- Holds the adjusting nut of a pruning-shear pivot against creeping.
- Datum: the pivot axis and the flat steel plate on which this part lies.
- Nut flange: 20 teeth, tips at 9 mm radius, roots at 7.6 mm, between 0.4 and 1.9 mm above the plate. At the root a gap spans 0.24 of a pitch, at the tips 0.76.
- One M4 pan-head screw, 27 mm from the pivot, clamps it. The head is 8 mm across and 3.1 mm high.
- To adjust the nut, the owner only slackens that screw; nothing should come off and get lost in the grass.
- A thumb lever passes over this part, 5.5 mm above the plate, and comes close to the screw's head.
- Load: stray turning of the nut only.
- 200,000 a year.

With so little load, soft DC01 sheet will do, slotted and blanked in one tool and then blackened. At 1.5 mm thick it overlaps the nut's flange by 1.1 mm, and the screw head on top stays 0.9 mm lower than the lever.

Three teeth at the inner end copy the nut's gaps with 0.15 mm of radial play, so they reach 1.25 mm into the flange. The hole is oblong, 4.5 × 6 mm, with the screw at its outer end when the teeth are in mesh. Slackened, the retainer slides out 1.75 mm, which frees the nut while the screw stays in.

The arm widens from about 8 mm near the nut to 9.2 mm round the screw, so the 8 mm head bears fully beside the slot.

The model, in FreeCAD:

```python
"""Nut retainer."""

from math import cos, radians, sin
import FreeCAD as App
import Part
from FreeCAD import Vector

TEETH, TOOTH_TIP_R, TOOTH_ROOT_R, TOOTH_PLAY = 20, 9, 7.6, 0.15
EYE_R = 4.8
RETAINER_T, RETAINER_W = 1.5, 7.2
SLOT = 1.5  # with its screw slackened, the retainer slides out of mesh
SCREW_R = 27
SCREW_HOLE = 4.5


def polar(r, angle):
    return Vector(r * cos(radians(angle)), r * sin(radians(angle)), 0)


def plate(points):
    outline = Part.makePolygon(points + points[:1])
    return Part.Face(outline).extrude(Vector(0, 0, RETAINER_T))


def toothed(play=0):
    """The nut's flange; a gap lies on the x axis."""
    tooth = ((TOOTH_ROOT_R, -0.12), (TOOTH_ROOT_R, 0.12), (TOOTH_TIP_R, 0.38), (TOOTH_TIP_R, 0.62))  # radius, share of a pitch
    return plate([polar(r + play, (k + share) * 360 / TEETH) for k in range(TEETH) for r, share in tooth])


def tail(width):
    """An arm from the pivot to the eye for the retainer screw, along x."""
    end = SCREW_R + EYE_R
    arm = plate([Vector(0, -width / 2, 0), Vector(end, -EYE_R, 0), Vector(end, EYE_R, 0), Vector(0, width / 2, 0)])
    corners = [
        e for e in arm.Edges
        if e.BoundBox.ZLength > RETAINER_T / 2 and e.CenterOfMass.x > end - 0.01
    ]
    return arm.makeFillet(EYE_R - 0.3, corners)


def retainer_blank():
    return tail(RETAINER_W).cut(toothed(TOOTH_PLAY))


def screw_slot():
    r = SCREW_HOLE / 2
    x1, x2 = SCREW_R - SLOT, SCREW_R
    outline = Part.Wire([
        Part.LineSegment(Vector(x1, -r, 0), Vector(x2, -r, 0)).toShape(),
        Part.Arc(Vector(x2, -r, 0), Vector(x2 + r, 0, 0), Vector(x2, r, 0)).toShape(),
        Part.LineSegment(Vector(x2, r, 0), Vector(x1, r, 0)).toShape(),
        Part.Arc(Vector(x1, r, 0), Vector(x1 - r, 0, 0), Vector(x1, -r, 0)).toShape(),
    ])
    outline.translate(Vector(0, 0, -1))
    return Part.Face(outline).extrude(Vector(0, 0, RETAINER_T + 2))


result = retainer_blank().cut(screw_slot())
Part.show(result)
```
